A robot's base must be able to turn a little over half a turn each way before it is stopped, so the stop itself has to swing aside. This part is the swinging piece. Its upright pivot, Ø24.95, stands 490 mm from the robot's axis, with 26 mm between the seat and the pivot's head. A striker on the turning part, 40 mm wide and 25 thick, sweeps round at that height and reaches out to 420 mm from the robot's axis.

Two rubber-like buffers, Ø40, wait on either side. Each face is a plane 20 mm beside the pivot's axis, at 35° to the line towards the robot's axis, and is centred 58 mm out from the pivot. The drive can press with 9,800 N m. Dusty, hosed floor; 150 a year.

The striker must find the lever again even when it still lies over from the last stop. At 35° a 120 mm lever comes within about 392 mm of the robot's axis, so the striker's nose overlaps it by 28 mm and carries it across.

At the stop the nose touches the flank about 74 mm from the pivot, with a lever of 327 mm about the robot's axis: 9,800 / 0.327 = 30 kN. The buffer is 58 mm out on the opposite flank, so the force passes almost straight through. Bending is only 30 kN × 16 mm, or 72 MPa in a section 40 × 25 mm.

That makes a flat piece of 25 mm S355 plate enough, cut by laser without tooling. It leaves 1 mm of play under the pivot's head. The arm is 40 mm wide to lie flat on either buffer, and widens to 52 at the eye. Only the Ø25 eye needs accuracy, so it is drilled and reamed.

CAD program (build123d, mm):

```python
"""Stop lever."""

import math
from collections import namedtuple
from build123d import *

X, Y, Z, ORIGIN = Vector(1, 0, 0), Vector(0, 1, 0), Vector(0, 0, 1), Vector()
DRAFT = 1.5
LEAD_IN = 0.8
TAP_DRILL = {(8, 1.25): 6.8, (12, 1.75): 10.2}  # the others are the thread less its pitch


def facing(at, out):
    """The plane at a point whose normal is out."""
    return Plane(at, x_dir=Y if abs(out.X) > 0.9 else X, z_dir=out)


def belt(wheels):
    """The face inside a belt that runs counter-clockwise round circles (u, v, r); r is negative in a hollow and 0 at a sharp corner."""
    runs, edges = [], []
    for (u0, v0, r0), (u1, v1, r1) in zip(wheels, wheels[1:] + wheels[:1]):
        turn = math.atan2(v1 - v0, u1 - u0) - math.acos((r0 - r1) / math.hypot(u1 - u0, v1 - v0))
        out = Vector(math.cos(turn), math.sin(turn))
        runs.append((Vector(u0, v0) + out * r0, Vector(u1, v1) + out * r1))
    for (a, b), (c, _) in zip(runs, runs[1:] + runs[:1]):
        edges += [Edge.make_line(a, b)] + ([Edge.make_tangent_arc(b, b - a, c)] if (c - b).length > 1e-6 else [])
    return Face(Wire(edges))


def rounded(corners):
    """The face with these corners (u, v) or (u, v, radius); a negative radius is a chamfer."""
    if sum(a[0] * b[1] - b[0] * a[1] for a, b in zip(corners, corners[1:] + corners[:1])) < 0:
        corners = corners[::-1]
    wheels = []
    for before, here, after in zip(corners[-1:] + corners[:-1], corners, corners[1:] + corners[:1]):
        p, r = Vector(here[:2]), here[2] if len(here) > 2 else 0
        a, b = (Vector(before[:2]) - p).normalized(), (Vector(after[:2]) - p).normalized()
        if r < 0:
            wheels += [(*tuple(p - way * r)[:2], 0) for way in (a, b)]
            continue
        centre = p + (a + b).normalized() * (r / math.sin(math.radians(a.get_angle(b)) / 2)) if r else p
        wheels.append((centre.X, centre.Y, math.copysign(r, b.cross(a).Z)))
    return belt(wheels)


def oblong(u0, v0, u1, v1, r=0):
    return rounded([(u0, v0, r), (u1, v0, r), (u1, v1, r), (u0, v1, r)])


def disc(u, v, r):
    return Face(Wire.make_circle(r, Plane((u, v, 0))))


def block(face, z0, z1, edge=0, parting=None, on=Plane.XY):
    """A sketch extruded from z0 to z1 with rounded edges; with a parting, it has draft both ways from there."""
    if parting is None:
        with BuildPart() as body:
            extrude(Pos(0, 0, z0) * face, z1 - z0, dir=Z)
            if edge:
                fillet(body.faces().sort_by(Axis.Z)[0].edges() + body.faces().sort_by(Axis.Z)[-1].edges(), edge)
        return body.part.solid().moved(on.location)
    middle, halves = min(max(parting, z0), z1), []
    for z in (z for z in (z0, z1) if z != middle):
        with BuildPart() as half:
            extrude(face, abs(z - middle), dir=Z, taper=DRAFT)
            if edge:
                fillet(half.faces().sort_by(Axis.Z)[-1].edges(), edge)
        halves.append(half.part if z > middle else half.part.mirror(Plane.XY))
    with BuildPart() as body:
        add(halves)
    return body.part.solid().moved(on.location * Pos(0, 0, middle))


def turned(profile, at=ORIGIN, out=Z):
    """A half section (radius, height) revolved about out."""
    with BuildPart() as body:
        revolve(Plane.XZ * rounded(profile), Axis.Z)
    return body.part.solid().moved(facing(at, out).location)


Bore = namedtuple("Bore", "at out face steps")  # a round face at at, and below it steps (diameter, depth)
Pad = namedtuple("Pad", "at out wide high")  # a flat face
Groove = namedtuple("Groove", "at out wide high corner width depth")  # for an O-ring round a window; sizes of its middle line
Holes = namedtuple("Holes", "points out kind d depth through sink pitch")
ABOVE = 60  # a cutter clears all that stands this far over its face


def reamed(points, out, d, depth, through=False):
    return Holes(points, out, "ream", d, depth, through, None, 0)


def groove_line(groove, grow=0):
    return oblong(-groove.wide / 2 - grow, -groove.high / 2 - grow, groove.wide / 2 + grow, groove.high / 2 + grow, groove.corner + grow)


def drill_depth(holes):
    """How deep the drill's full diameter goes."""
    return holes.depth + (1 if holes.through else {"tap": 2.5 * holes.pitch, "ream": 2, "drill": 0}[holes.kind])


def drill_size(holes):
    return round(holes.d - (0.2 if holes.d < 13 else 0.5), 1) if holes.kind == "ream" else TAP_DRILL.get((holes.d, holes.pitch), holes.d - holes.pitch)


def cutters(feature):
    """The solids that a feature takes away."""
    if isinstance(feature, Pad):
        return [block(oblong(-feature.wide / 2, -feature.high / 2, feature.wide / 2, feature.high / 2, 12), 0, ABOVE, on=facing(feature.at, feature.out))]
    if isinstance(feature, Groove):
        return [block(groove_line(feature, feature.width / 2) - groove_line(feature, -feature.width / 2), -feature.depth, 1, on=facing(feature.at, feature.out))]
    if isinstance(feature, Bore):
        r = (feature.face or feature.steps[0][0] + 2 * LEAD_IN) / 2
        top = ABOVE if feature.face else 1
        section, floor = [(0, top), (r, top), (r, 0)], 0
        for d, depth in feature.steps:
            section += [(d / 2 + LEAD_IN, floor), (d / 2, floor - LEAD_IN), (d / 2, -depth)]
            floor = -depth
        return [turned(list(dict.fromkeys(section + [(0, floor)])), feature.at, feature.out)]
    r, core, deep = feature.d / 2, drill_size(feature) / 2, drill_depth(feature)
    mouth = [(feature.sink[0] / 2, 1), (feature.sink[0] / 2, -feature.sink[1]), (r, -feature.sink[1])] if feature.sink else [(r, 1)]
    if feature.through:
        floor = [(r, -deep), (0, -deep)]
    else:
        floor = [(r, -feature.depth), (core, -feature.depth), (core, -deep), (0, -deep - core * math.tan(math.radians(31)))]
    tool = turned(list(dict.fromkeys([(0, 1), *mouth, *floor])))
    return [tool.moved(facing(p, feature.out).location) for p in feature.points]


def machine(features):
    """Cuts seats, faces and holes into the piece that is being built."""
    if features:
        add([tool for feature in features for tool in cutters(feature)], mode=Mode.SUBTRACT)


LEVER = 120
LEVER_HALF = 20
LEVER_EYE = 25
LEVER_THICK = 25
Flat = namedtuple("Flat", "corners thick holes windows")  # holes (u, v, diameter); windows: more corners


def flat_piece(flat):
    with BuildPart() as piece:
        extrude(rounded(flat.corners) if isinstance(flat.corners, list) else disc(0, 0, flat.corners / 2), flat.thick, dir=Z)
        for opening in [disc(u, v, d / 2) for u, v, d in flat.holes] + [rounded(w) for w in flat.windows]:
            extrude(opening, flat.thick, dir=Z, mode=Mode.SUBTRACT)
    return piece.part


LEVER_FLAT = Flat([(-26, -26, 24), (16, -26, 20), (30, -LEVER_HALF, 10), (LEVER, -LEVER_HALF, 19), (LEVER, LEVER_HALF, 19), (30, LEVER_HALF, 10), (16, 26, 20), (-26, 26, 24)], LEVER_THICK, [], [])
LEVER_CUTS = [reamed([Z * LEVER_THICK], Z, LEVER_EYE, LEVER_THICK, through=True)]
flat = LEVER_FLAT
cuts = LEVER_CUTS

with BuildPart() as piece:
    add(flat_piece(flat))
    machine(cuts)

result = piece.part
```
